Chemical tank for a spraying drone: 100 L plus about 5 % air, 20,000 a year, loads to 2 g.

Datum: rotor centre on the ground; y rearward.
- Above: battery, underside z 535, y −147 to 7; cross member, underside z 666, y 12 to 52.
- Legs, 32 mm, both sides: (273, −267, 401) to (215, −216, 640), and (308, 320, 257) to (218, 70, 625).
- Side beams, both sides, z 662 to 750: from the cross member their inner edge runs rearward at x 166 to y 87, then slants to (183, 107), where they end. From the middle of each end face, (213, 83, 706), a 62 mm arm stub runs outward and rearward, 50° from the x axis.
- Spray controller, under the front crossbar: x ±39, y −251 to −221, z 299 to 347. Its 4 mm signal lead comes down in front of the tank at x 0.
- Crossbars at y −267, z 401 and y 320, z 257. Feet at x ±125 need an upright wall 47 mm inside each bar's axis and an overhang from 21 mm above it, rising 22.5° over the bar.
- Filler: neck 166 mm, y 255, top z 760, 12 mm high.
- Pump outlets: 18 mm holes in the rear wall, x ±48, z 197.
- Drain: 18 mm hole, low in the floor.

It must empty well and resist crop chemicals.

A closed 100 L vessel in this volume is a blow moulding. HDPE resists the chemicals and can be welded to feet and fittings.

The space under the battery is too small, so the tank has a low body, up to z 510, and a tower behind the cross member, up to z 748, with the filler on top. Together they hold an estimated 106 L. The sides taper where the legs pass. The tower's front corners are cut off beside the beams' ends, which leaves about 2.6 mm there, and a notch in the front makes room for the spray controller and its lead.

The mould opens forward and rearward, so both overhangs for the feet release without slides. The wall is 3 mm. Outer edges have 14 mm radii and inner ones 8, or 5 at the neck's foot, so that the plastic doesn't thin out in the corners.

The floor falls 6° toward the rear, where the pumps draw. About half a litre stays below the outlets and leaves by the drain. Outlet and drain holes are drilled afterwards.

CAD program (CadQuery, mm):

```python
"""Tank."""

import math
import cadquery as cq

UP, DOWN = (0, 0, 1), (0, 0, -1)


def sin(degrees):
    return math.sin(math.radians(degrees))


def cos(degrees):
    return math.cos(math.radians(degrees))


def tan(degrees):
    return math.tan(math.radians(degrees))


def polar(radius, degrees):
    return radius * cos(degrees), radius * sin(degrees)


SKID_X, SKID_Z, LEG_LEAN = 366, 19, 13.7
FOOT_Y = (-295, 381)
KNEE_ANGLE = 25
KNEE_H = (79, 90)
LEG_RAKE = (11.7, 33.5)
CROSSBAR_H = (393, 245)


def along(point, distance, degrees):
    return tuple(a + b for a, b in zip(point, polar(distance, degrees)))


def leg_heading(k):
    """Up the front (0) or the rear (1) leg."""
    return 90 + (2 * k - 1) * LEG_RAKE[k]


def leg_point(k, h):
    knee = FOOT_Y[k] + (2 * k - 1) * KNEE_H[k] * tan(KNEE_ANGLE)
    return along((knee, KNEE_H[k]), (h - KNEE_H[k]) / cos(LEG_RAKE[k]), leg_heading(k))


GEAR = cq.Plane((SKID_X, 0, SKID_Z), (0, 1, 0), (cos(LEG_LEAN), 0, sin(LEG_LEAN)))
CROSSBARS = [GEAR.toWorldCoords(leg_point(k, CROSSBAR_H[k])) for k in (0, 1)]
TANK_GAP = 47
LEDGE_HIGH, LEDGE_SLOPE = 21, 22.5  # both of the tank's overhangs, from the crossbar's axis
TANK_FRONT, TANK_REAR = CROSSBARS[0].y + TANK_GAP, CROSSBARS[1].y - TANK_GAP
TANK_X, TANK_DECK, TANK_TOP, TANK_WALL, TANK_ROUND, FILLER_Y, FILLER_D, FILLER_TOP = 243, 510, 748, 3, 14, 255, 166, 760
PUMP_X = 48
PUMP_Z = -60
PORT_PILOT = 18
TANK_VALLEY, NECK_BLEND = 8, 5
TANK_SIDE, TANK_LID_FACE = ((TANK_X, 0, 0), (1, 0, 0)), ((0, 0, TANK_DECK), UP)
TANK_SHOULDER, TANK_BILGE, TANK_NOSE = ((TANK_X, 0, 440), (70, 0, 58)), ((TANK_X, 0, 290), (170, 0, -133)), ((TANK_X, -185, 0), (73, -48, 0))
TANK_FLOOR = ((0, TANK_REAR, 168), (0, -35, -325))
TANK_LEDGES = [((0, y, bar.z + LEDGE_HIGH), (0, s * sin(LEDGE_SLOPE), -cos(LEDGE_SLOPE))) for s, y, bar in zip((-1, 1), (TANK_FRONT, TANK_REAR), CROSSBARS)]
TANK_BODY = [TANK_SIDE, TANK_LID_FACE, TANK_SHOULDER, TANK_BILGE, TANK_NOSE, ((0, TANK_FRONT, 0), (0, -1, 0)), ((0, TANK_FRONT, 318), (0, -100, -150)),
             TANK_FLOOR, ((0, TANK_REAR, 0), (0, 1, 0)), ((TANK_X, 175, 0), (90, 42, 0))]
TANK_BROW = [TANK_SIDE, TANK_LID_FACE, TANK_SHOULDER, TANK_NOSE, ((0, -249, TANK_DECK), (0, -45, 29)), ((0, -278, 0), (0, -1, 0)),
             TANK_LEDGES[0], ((0, -100, 0), (0, 1, 0))]
TANK_TOWER = [TANK_SIDE, TANK_BILGE, TANK_BODY[-1], ((0, 62, 0), (0, -1, 0)), ((165, 90, 0), (105, -78, 0)), ((235, 170, 560), (90, 42, 13)),
              ((0, 500, 0), (0, 1, 0)), ((0, 0, TANK_TOP), UP),
              TANK_LEDGES[1], ((0, 0, 255), DOWN), ((150, 0, TANK_TOP), (75, 0, 93)), ((0, 135, TANK_TOP), (0, -30, 45)),
              ((0, 372, TANK_TOP), (0, 62, 45)),
              ((120, 270, TANK_TOP), (90, 42, 95)), ((72, 340, TANK_TOP), (66, 66, 52))]
TANK_RAMP = [((228, 0, 0), (1, 0, 0)), ((0, 12, TANK_DECK), (0, -3, 1)), ((172, 12, TANK_DECK), (105, -50, 70)), ((0, 200, 0), (0, 1, 0)), ((0, 0, 400), DOWN),
             ((0, 0, 700), UP)]
TANK_NOTCH = [((66, -250, 0), (1, 0.05, 0)), ((0, -250, 482), (0, 0.05, 1)), ((48, -250, 482), (1, 0.05, 1)), ((0, -203, 0), (0, 1, 0)),
              ((48, -203, 0), (1, 1, 0)), ((0, -203, 464), (0, 1, 1))]


def height_on(facet, y):
    """Where the upright through y meets a facet that is level across the tank."""
    (_, py, pz), (_, ny, nz) = facet
    return pz - ny * (y - py) / nz


# Each hole's mouth and the way it is drilled
TANK_HOLES = [((s * PUMP_X, TANK_REAR, CROSSBARS[1].z + PUMP_Z), (0, -1, 0)) for s in (1, -1)]
DRAIN_Y = TANK_REAR - 31
TANK_HOLES += [((70, DRAIN_Y, height_on(TANK_FLOOR, DRAIN_Y)), tuple(-n for n in TANK_FLOOR[1]))]


def drill(at, way, d, depth):
    """A drilled hole, with the drill's point."""
    r = d / 2
    tool = (
        cq.Workplane("XZ")
        .polyline([(0, -0.5), (r, -0.5), (r, depth), (0, depth + r / tan(59))])
        .close()
        .revolve(360, (0, 0), (0, 1))
    )
    return tool.val().moved(cq.Plane(at, normal=way).location)


def beyond(point, normal):
    """A block that fills the outer side of a plane."""
    return cq.Workplane(cq.Plane(point, normal=normal)).box(9000, 9000, 9000, centered=(True, True, False)).val()


def faceted(planes, inset=0):
    """The convex body inside planes (point, outward normal), each moved in by inset."""
    solid = cq.Workplane("XY").box(3000, 3000, 3000).val()
    for point, normal in planes:
        normal = cq.Vector(*normal).normalized()
        solid = solid.cut(beyond(cq.Vector(*point) - normal * inset, normal))
    return solid.Solids()[0]


def left_and_right(planes):
    return [*planes, *(((-p[0], *p[1:]), (-n[0], *n[1:])) for p, n in planes if n[0])]


def grow(solid, distance):
    """The solid with its skin moved out (or in, if negative), rounding the edges that open."""
    skins = solid.shell([], distance).Shells()
    pick = max if distance > 0 else min
    return cq.Solid.makeSolid(pick(skins, key=lambda skin: skin.BoundingBox().DiagonalLength))


def tank_body(inset, top):
    """The tank's outside, or its room; ridges and valleys are rounded by growing and shrinking it."""
    core = [faceted(left_and_right(facets), TANK_ROUND) for facets in (TANK_BODY, TANK_BROW, TANK_TOWER, TANK_RAMP)]
    sharp = core[0].fuse(*core[1:]).clean().cut(faceted(left_and_right(TANK_NOTCH), -TANK_ROUND)).clean()
    half = sharp.cut(beyond((-20, 0, 0), (-1, 0, 0))).Solids()[0]
    half = grow(grow(half, TANK_ROUND + TANK_VALLEY), -TANK_VALLEY - inset)
    half = half.cut(beyond((0, 0, 0), (-1, 0, 0))).Solids()[0]
    neck = (
        cq.Workplane("XY", origin=(0, FILLER_Y, TANK_TOP - 8))
        .circle(FILLER_D / 2 - inset)
        .extrude(top - TANK_TOP + 8)
        .val()
    )
    body = half.fuse(half.mirror("YZ"), neck).clean().Solids()[0]
    root = cq.Vector(0, FILLER_Y, TANK_TOP - inset)
    return (
        cq.Workplane(obj=body)
        .edges("%CIRCLE")
        .filter(lambda edge: (edge.arcCenter() - root).Length < 0.1)
        .fillet(NECK_BLEND + inset)
    )


tank = tank_body(0, FILLER_TOP).cut(tank_body(TANK_WALL, FILLER_TOP + 1))
for at, way in TANK_HOLES:
    tank = tank.cut(cq.Workplane(obj=drill(at, way, PORT_PILOT, TANK_WALL + 1)))

result = tank
```
